This part holds the window of an underwater camera head in place.

- The head is bare 6061 aluminium. It has an M48x1 inside thread, 6 mm deep, in a flat face.
- The window is a sapphire disc, 46 mm across and 4 mm thick. Its front lies 5 mm below that face. It rests on an inner seat with an O-ring, which takes about 400 N to squeeze.
- Water at up to 0.5 MPa presses the window inward, onto the seat.
- The lens looks through a 38 mm circle, which must stay clear.
- Nothing may stand above the flat face, and the part must come out again for a new window.
- Gritty water; knocks against pipe walls.
- 40 a year.

The water holds the window on its seat, so this part only has to squeeze the O-ring. A threaded ring does that: M48x1 outside, 40 mm bore, 5 mm long. It ends flush with the head's face when it meets the glass.

The bore clears the lens's circle by 1 mm all round and leaves a 3 mm lip on the window. The 400 N spreads over about 400 mm² there, 1 MPa. The front of the bore has a 1.2 mm chamfer.

A flush ring offers nothing to grip. Six slots, 2 mm wide and 2 mm deep, are milled into the front for a peg spanner. They reach out to a radius of 22.5 mm, and leave about 0.9 mm to the thread's root, so the ring is tightened gently.

It is turned from stainless 303, which cuts a clean fine thread and takes knocks without a coating to lose. The thread lies outside the O-ring, in the water, where stainless makes the head's bare aluminium corrode and the ring could seize. So it goes in with waterproof grease on the thread, renewed with each new window.

The part in FreeCAD (millimetres):

```python
"""Window bezel."""

import FreeCAD as App
import Part
from FreeCAD import Vector

Y = Vector(0, 1, 0)
BEZEL_THREAD = 48
BEZEL_NOTCHES, BEZEL_NOTCH_R, BEZEL_NOTCH_W = range(30, 360, 60), (18.5, 21.5), 2  # for a peg spanner; as deep as wide


def turn(points):
    """Revolves a profile of (radius, length) about y."""
    wire = Part.makePolygon([Vector(r, y, 0) for r, y in points + points[:1]])
    return Part.Face(wire).revolve(Vector(0, 0, 0), Y, 360)


def notch():
    """A notch along x, open towards the axis and round at its outer end."""
    inner, outer = BEZEL_NOTCH_R
    w = BEZEL_NOTCH_W / 2
    a, b = Vector(outer, 0, -w), Vector(outer, 0, w)
    c, d = Vector(inner, 0, w), Vector(inner, 0, -w)
    wire = Part.Wire([
        Part.Arc(a, Vector(outer + w, 0, 0), b).toShape(),
        Part.LineSegment(b, c).toShape(),
        Part.LineSegment(c, d).toShape(),
        Part.LineSegment(d, a).toShape(),
    ])
    return Part.Face(wire).extrude(Y * BEZEL_NOTCH_W)


R = BEZEL_THREAD / 2
bezel = turn([(20 + 1.2, 0), (R - 0.6, 0), (R, 0.6), (R, 5 - 0.6), (R - 0.6, 5), (20, 5), (20, 1.2)])
for angle in BEZEL_NOTCHES:
    bezel = bezel.cut(notch().rotated(Vector(0, 0, 0), Y, angle))

result = bezel.removeSplitter()
Part.show(result)
```
